- A vehicle's radiator draws air through a window in the plastic nose. This part must stop lumps of ice and stones larger than 12 mm.
- Window: 166 mm high, 194 mm wide at the bottom and 248 mm at the top, with rounded corners.
- It sits behind the window, in a flat recess 174 mm high, 232 mm wide at the bottom and 286 mm at the top.
- Fixings, from the centreline and the window's lower edge: ±110 mm at 8 mm, and ±134 mm at 152 mm. 4.8 mm tapping screws come from the front, through the plastic.
- At least half the window must stay open.
- Blown snow, −40 °C.
- One piece.

Half the window open and nothing over 12 mm let through: round 12 mm holes do both. They are staggered at 60° and 14 mm from centre to centre, with 2 mm bars between them. Slots 22 mm long and 10 mm high would do the first, but not the second: a round lump over 10 mm is stopped, but a flat stone 8 mm thick and 17 mm wide slips through, 5 mm over the limit. The holes leave 0.907 × (12/14)² = 67 % of their field open, against such slots' 69 %. Alternate rows are shifted by half a pitch, so no upright bar runs straight from top to bottom and the sheet stays tied together.

There are 195 holes of 113.1 mm² each, or 221 cm² in all. The window measures 367 cm², so 60 % of it is open. The rows of holes widen toward the top with the window.

The plate is 1.5 mm 5052 aluminium, which resists meltwater. A laser cuts the holes and outline in one run, with no punch to pay for. The outline is smaller than the recess by 1.5 mm at each side and by 1 mm at top and bottom: from 20 to −40 °C the PA12 nose shrinks about 1.3 mm more than the plate over 286 mm, and would squeeze and bow a plate that filled the recess. The same shrinking shifts the nose by 0.6 mm against the screws at ±134 mm, and its 5.2 mm holes leave them only 0.2 mm. The nose's designer is therefore asked to widen all four to 6.5 mm. Four 3.8 mm holes let the screws form their thread in the sheet itself, so no nuts are needed behind it.

The model, in CadQuery:

```python
"""Grille. Staggered holes in a plate that lies behind the nose's window. y counts from the ground; the window's lower edge lies at y = 660."""

import math
import cadquery as cq

GRILLE = ((114.6, 655), (141.3, 827), (-141.3, 827), (-114.6, 655))  # smaller than the recess, which shrinks more in the cold
GRILLE_BOLTS = ((134, 812), (110, 668))
HOLE, PITCH = 12, 14  # round, so that no flat stone wider than 12 mm slips through
BOTH = (1, -1)

rows = [743 + k * PITCH * math.sin(math.radians(60)) for k in range(-6, 7)]  # about the window's middle
holes = [(x, z) for row, z in enumerate(rows) for x in range(-8 * PITCH + PITCH // 2 * (row % 2), 8 * PITCH + 1, PITCH) if abs(x) < 91 + (z - 660) * 0.163]

result = (
    cq.Workplane("XY")
    .polyline(GRILLE)
    .close()
    .extrude(1.5)
    .edges("|Z")
    .fillet(6)
    .faces(">Z")
    .workplane(origin=(0, 0, 0))
    .pushPoints([(side * x, z) for x, z in GRILLE_BOLTS for side in BOTH])
    .hole(3.8)
    .pushPoints(holes)
    .hole(HOLE)
)
```
